Each half of an 800 A busbar trunking length needs its top closed to IP55 over two side channels, 800 times a year. With x from the length's middle and y from its centreline, the channels' flanges lie flat from y = 17.5 to 61 each side, 68.5 above centre, with 6.1 mm holes at x = 105, 190 and 361, y = ±33.5, and must be free to shift 0.5 mm sideways until fixed; nut heads 13 across stand on them at (345, -33.5) and (328, 33.5), and M8 hanger rods pass at (190, ±56.5). The housing is 130 wide and ends at x = 370, a brace ends at x = 90, a box with walls from y = ±63 to ±65 ends at x = 127.5, side covers with gaskets seated at y = ±61 reach in to x = 343, a top gasket seats 70 above centre, and 900 N may rest on the part.

The plate has to seal the top, tie the channels together and let the hanger rods through. Its laps on the flanges are bedded in polyurethane adhesive sealant over their whole face and riveted up wet, since dry metal would not hold IP55 between rivets up to 171 mm apart. It is laser cut and folded from 1.5 mm galvanised steel, which fills the step from the flanges at 68.5 to the gasket seat at 70, then powder coated.

- **Lips:** 8 mm lips make it 130 wide from x = 130.5 to 342.5. They stop 3 mm from the box, leaving a groove for sealant, and 0.5 mm from the side covers. Elsewhere it is 122 wide, level with the gasket seats.
- **Rivet holes:** these are slots, 7.5 x 6.1 and long across the run, so each channel can shift 0.7 mm before riveting.
- **Nut holes:** 16 mm holes clear the nut heads by 1.5 mm all round.
- **Hanger holes:** 9 mm, for M8. Their edges lie 1 mm from the bends, so they are drilled after folding.
- **Load:** 900 N spread along the unsupported strip, 35 mm wide, gives 900 x 35/8 over 278 x 1.5²/6, about 38 MPa.

CAD program (CadQuery, mm):

```python
"""Top plate. z = 0 is its upper face, 70 above the housing's centre."""

import cadquery as cq

SHEET, BEND_R = 1.5, 1.5
WIDTH = 130
END_X = 370
LIP = 8
BOX_L = 255
SLIT = 0.5
SEATED = 2.5
BRACKET_LEG = 25
ROW_Y = 33.5
END_RIVET_X = 361
RIVET_HOLE = 6.1
BOX_RIVET_X, RIVET_SLOT = 105, 7.5
HANGER_X, HANGER_Y, HANGER_D = 190, 56.5, 9  # ISO 273 for M8 drop rods through both plates; nuts and washers bear on the outer faces
OUTER_NUT_X, INNER_NUT_X = 345, 328  # staggered, so that the covers fit no length that is upside down
NUT_ROOM = 16
BRACE_L = 180
FOOT_BEAD = 3
FLOAT = 2  # how far the side covers can shift along the run
SEAT_Y = WIDTH / 2 - SHEET - SEATED  # faces that carry the side gaskets
PLATE_X = BRACE_L / 2 + 2
BOTH = (1, -1)
RIVET_X = (BOX_RIVET_X, HANGER_X, END_RIVET_X)
RIVETS = [(x, s * ROW_Y) for x in RIVET_X for s in BOTH]
HANGERS = [(HANGER_X, s * HANGER_Y) for s in BOTH]


def bar(length, width, depth, top, r):
    """Bar along x from the origin, with its two upper edges rounded."""
    return (
        cq.Workplane("XY", origin=(0, 0, top - depth))
        .box(length, width, depth, centered=(False, True, False))
        .edges("|X and >Z")
        .fillet(r)
    )


def trough(length, width, depth, t=SHEET, r=BEND_R):
    """Bent U sheet by its outside sizes: the back lies on z = 0 and the legs hang."""
    return bar(length, width, depth, 0, r + t).cut(
        bar(length, width - 2 * t, depth, -t, r)
    )


start, end = BOX_L / 2 + FOOT_BEAD, END_X - BRACKET_LEG - FLOAT - SLIT
plate = cq.Workplane("XY", origin=(PLATE_X, 0, -SHEET)).box(
    END_X - PLATE_X, 2 * SEAT_Y, SHEET, centered=(False, True, False)
)

result = (
    trough(end - start, WIDTH, LIP)
    .translate((start, 0, 0))
    .union(plate)
    .copyWorkplane(cq.Workplane("XY"))
    # slots let the side channels be pressed in against the busbars as they are riveted
    .pushPoints(RIVETS)
    .slot2D(RIVET_SLOT, RIVET_HOLE, 90)
    .cutThruAll()
    .pushPoints([(OUTER_NUT_X, -ROW_Y), (INNER_NUT_X, ROW_Y)])
    .hole(NUT_ROOM)
    .pushPoints(HANGERS)
    .hole(HANGER_D)
)
```
